We drive in abrasive sand, and each rover wheel needs a closed housing for its two bearings. Make it for twelve a year.

Datum: the outer face of the wheel bracket, measured outward along the axle.

- Bracket: an 18 mm hole through 5 mm of plate, and three M4 threads on a 36 mm circle. Countersunk motor screws lie flush in its face.
- Bearings: two sealed 608 (8 x 22 x 7 mm) with a 4 mm sleeve between their inner rings, filling 21 to 39 mm. The inner rings are pressed on the axle, so the outer rings must slide in.
- Coupling: 15 mm in diameter, turning on the axle line between bracket and bearings.
- Wheel: its hub's hexagon starts at 44 mm and the rim's boss at 45 mm. The rim is open to 41 mm radius.

The tyre's centre is at 36 mm. At the ground, 72 mm below the axle, it takes 80 N up and 40 N sideways.

Everything here is round and has to share one axis, so I turn it from 6061 bar. Seat, spigot and flange are cut in one chucking; the parted end is faced afterwards.

The 22 mm seat is H7, so the outer rings slide in. They sit between a shoulder at 21 mm and a 22 mm circlip, whose 23 mm groove starts at 39 mm. Behind the shoulder the bore is 16 mm, which leaves the coupling 0.5 mm all round.

The outside is 28 mm, 2.5 mm of wall at the groove. Strength doesn't set this: 5.2 N m where the tube meets the flange gives under 3 MPa. The tube ends at 42.5 mm, 1.5 mm short of the turning hexagon.

A 17.9 mm spigot, 3 mm long, centres the housing in the bracket. The 44 mm flange is 7.5 mm thick with three 4.5 mm holes, drilled in a jig. There are no windows, so sand meets only the bearing's seal.

The part in CadQuery (millimetres):

```python
"""Bearing housing. z runs outward along the axle from the tyre's centre; the bracket's outer face, the brief's datum, is at z = -36."""

import math
import cadquery as cq

M4 = 4.5
BEARING_D = 22
BEARING_W = 7
SPACER_L = 4
STACK = 2 * BEARING_W + SPACER_L
BRACKET_FACE = -36
HOUSING_D, HOUSING_FLANGE, HOUSING_FLANGE_T, HOUSING_END, HOUSING_PCD = 28, 44, 7.5, 6.5, 36
SPIGOT_D, SPIGOT_L, SPIGOT_PLAY, HOUSING_BORE = 18, 3, 0.1, 16
HOUSING_HOLES = [(HOUSING_PCD / 2 * math.cos(math.radians(a)), HOUSING_PCD / 2 * math.sin(math.radians(a))) for a in (30, 150, 270)]
SEAT_Z, CLIP_GROOVE, CLIP_SLOT = -15, 23, 1.1  # groove for circlip DIN 472 22 x 1
LEAD_IN = 0.5


def turned(outline):
    """A body of revolution about z from its (radius, z) corners."""
    return cq.Workplane("XZ").polyline(outline).close().revolve(360, (0, 0, 0), (0, 1, 0))


def housing_outside():
    c, flange = LEAD_IN, BRACKET_FACE + HOUSING_FLANGE_T
    spigot, tip = (SPIGOT_D - SPIGOT_PLAY) / 2, BRACKET_FACE - SPIGOT_L
    return [(HOUSING_D / 2 - c, HOUSING_END), (HOUSING_D / 2, HOUSING_END - c), (HOUSING_D / 2, flange), (HOUSING_FLANGE / 2 - c, flange), (HOUSING_FLANGE / 2, flange - c),
            (HOUSING_FLANGE / 2, BRACKET_FACE + c), (HOUSING_FLANGE / 2 - c, BRACKET_FACE), (spigot, BRACKET_FACE), (spigot, tip + 0.3), (spigot - 0.3, tip)]


def housing_inside():
    c, seat = LEAD_IN, BEARING_D / 2
    return [(seat + c, HOUSING_END), (seat, HOUSING_END - c), (seat, SEAT_Z), (HOUSING_BORE / 2, SEAT_Z), (HOUSING_BORE / 2, BRACKET_FACE - SPIGOT_L)]


blank = turned(housing_outside() + housing_inside()[::-1])
groove = cq.Workplane("XY", origin=(0, 0, SEAT_Z + STACK)).circle(CLIP_GROOVE / 2).extrude(CLIP_SLOT)
housing = (
    blank.cut(groove)
    .copyWorkplane(cq.Workplane("XY", origin=(0, 0, BRACKET_FACE + HOUSING_FLANGE_T)))
    .pushPoints(HOUSING_HOLES)
    .hole(M4)
)

result = housing
```
